- Stiffens the flat steel roof of a floating gas bell, from above.
- Datum: the bell's axis and the roof's upper face.
- Roof: Ø3,110, 8 thick. A sleeve of Ø220 stands in its middle.
- Four of these parts alternate with four guide arms, 45° apart; all eight share the load. The arms are 20 thick and run beside the axis, all to the same side, with their near faces 75.5 from it.
- Worst load: the empty bell rests on its sleeve, and the skirt's 1.47 t hangs from the roof's rim. One share is 1.8 kN, at a radius of 1,555.
- When the bell floats, gas at 0.03 bar pushes the roof up instead.
- It stands outdoors in the rain, and should be cheap.
- 80 are needed a year.

The skirt bends the roof down at its rim, so the moment grows toward the middle, and the rib grows with it: 20 high outside, 130 inside, over a length of 1,385.

The weakest section lies 232 from the rim, where the rib is 37 high. With a thickness of 15, 1,800 × 232 / (15 × 37² / 6) gives 122 MPa for the rib alone, about half the yield of S235, and the roof plate helps. Both the hanging skirt and the gas stretch the rib's upper edge, so a slim upright plate won't buckle.

It is cut from mild steel plate, welded along its foot and painted. The straight taper lets two ribs lie head to tail in a strip 150 wide, with no waste between them.

The outer end stops 20 short of the roof's edge. The inner end stops 40 short of the sleeve, and clears the nearest arm by only 5, so the rib can't simply be made longer; there the moment must pass through the roof and the arms, which remains to be checked.

The part in FreeCAD (millimetres):

```python
"""Bell rib. The origin lies on the roof, at the foot of the inner end, 150 from the bell's axis; x points outward, y upward. The middle of the thickness, z = 7.5, lies on a radius of the bell."""

import FreeCAD as App
import Part
from FreeCAD import Vector

BELL_D = 3110
BELL_RIB_H = 130
BELL_RIB_T = 15
BELL_RIB_START = 150

length = BELL_D / 2 - 20 - BELL_RIB_START

outline = Part.makePolygon([
    Vector(0, 0, 0),
    Vector(length, 0, 0),
    Vector(length, 20, 0),
    Vector(0, BELL_RIB_H, 0),
    Vector(0, 0, 0),
])

result = Part.Face(outline).extrude(Vector(0, 0, BELL_RIB_T))
Part.show(result)
```
